In a magnetically driven vacuum manipulator, a 7.94 mm steel shaft leaves the inner end of a drive tube; this part guides it there, dry, as it slides 75 mm and turns, and also limits how far in it can go. Measured from the tube's inner end into the tube, the bore is 23.6 mm and the outside 26 mm, two opposite 2.7 mm holes for M2.5 screws lie at 6 mm, and the armature on the shaft normally comes to rest with its face at 62.7 mm and must be stopped within 0.5 mm beyond that, even with the outer magnets off. Under each screw a spring strip 5.7 mm wide lies on the tube and runs inward past its end to press on the shaft. The tube must be pumped out past this part, which has to pass a 34.9 mm port, carries about 6 N sideways and bakes at 200 °C; 50 a year.

Bearing and stop are combined here, so one piece fixes both the shaft's line and its inner end position. PEEK runs dry on steel in vacuum and stands the bake. It is turned from bar, and the 8 mm bore is reamed.

The body is 23.2 mm across, which leaves 0.4 mm for its growth in the bake. Half of that would be too little: PEEK of that size grows about 0.3 mm by 200 °C, as it expands more than twice as fast above 143 °C, and the tube's bore grows only 0.07 mm, so a body of 23.4 mm would jam by about 0.03 mm. At 23.2 mm, about 0.17 mm of play is left when hot. Cold, the bush can sit up to 0.2 mm off the tube's axis. The shaft is guided over about 21 mm.

From there a 12 mm neck runs on to 62.2 mm, so the armature meets it after 0.5 mm of overrun. Its 9 mm bore stays clear of the shaft, so it adds no drag.

A 29 mm rim rests on the tube's end and still passes the port. Two notches 6 mm wide let the spring strips through it. Two 3 mm holes beside the neck vent the tube, since the gap round the shaft alone would pump it slowly.

The model, in CadQuery:

```python
"""Guide bush. Its neck stops the armature, with or without the outer magnets. The spring strips lie in the notches of its rim."""

from math import copysign, radians, tan
import cadquery as cq

CF40_THICK = 12.7
EDGE = 0.5
DRILL_POINT = 140
CAP_M2_5 = (2.5, 4.5, 2.5, 2)
DRIVE_TUBE_BORE = 23.6
DRIVE_TUBE_BOTTOM = -40
BUSH_L = 10
MAGNET_Z = CF40_THICK + BUSH_L
SHAFT_BORE = 8
VENT_D = 3
GUIDE_L, GUIDE_RIM, GUIDE_RIM_D, GUIDE_SCREW_Z, GUIDE_VENT_R, GUIDE_NOTCH_W, GUIDE_NOTCH_DEEP = 20, 2, 29, 6, 7.8, 6, 5
GUIDE_D = DRIVE_TUBE_BORE - 0.4  # at 200 C PEEK outgrows the tube by 0.23
GUIDE_NECK, GUIDE_NECK_BORE, OVERRUN = 12, 9, 0.5
GUIDE_TOP = MAGNET_Z - OVERRUN - DRIVE_TUBE_BOTTOM


def profile(*corners):
    """Half section of a turned piece, from (diameter, z) corners."""
    return cq.Workplane("XZ").polyline([(d / 2, z) for d, z in corners]).close()


def drilled(d, mouth, bottom):
    """Half section of a blind hole that ends in the drill's point."""
    return profile((0, mouth), (d, mouth), (d, bottom), (0, bottom + copysign(d / 2 / tan(radians(DRILL_POINT / 2)), bottom - mouth)))


def rims(part, d, z):
    """The circular edges of that diameter, at that height."""
    return part.edges("%CIRCLE").filter(lambda e: abs(2 * e.radius() - d) < 1e-4 and abs(e.Center().z - z) < 1e-4).vals()


part = profile(
    (SHAFT_BORE, -GUIDE_RIM), (GUIDE_RIM_D, -GUIDE_RIM), (GUIDE_RIM_D, 0), (GUIDE_D, 0), (GUIDE_D, GUIDE_L), (GUIDE_NECK, GUIDE_L),
    (GUIDE_NECK, GUIDE_TOP), (SHAFT_BORE, GUIDE_TOP),
).revolve(360, (0, 0, 0), (0, 1, 0))
part = part.cut(drilled(GUIDE_NECK_BORE, GUIDE_TOP, GUIDE_L).revolve(360, (0, 0, 0), (0, 1, 0)))
part = part.newObject(rims(part, SHAFT_BORE, -GUIDE_RIM) + rims(part, GUIDE_D, GUIDE_L)).chamfer(EDGE)

# the tube is pumped through these
vents = (
    cq.Workplane("XY", origin=(0, 0, -GUIDE_RIM))
    .polarArray(GUIDE_VENT_R, 90, 360, 2)
    .circle(VENT_D / 2)
    .extrude(GUIDE_RIM + GUIDE_L)
)
screw = cq.Workplane("YZ", origin=(0, 0, GUIDE_SCREW_Z)).circle(CAP_M2_5[0] / 2).extrude(GUIDE_D, both=True)
notches = (
    cq.Workplane("XY", origin=(0, 0, -GUIDE_RIM))
    .polarArray(GUIDE_RIM_D / 2, 0, 360, 2)
    .slot2D(2 * GUIDE_NOTCH_DEEP, GUIDE_NOTCH_W)
    .extrude(GUIDE_RIM + EDGE)
)

result = part.cut(vents).cut(screw).cut(notches)
```
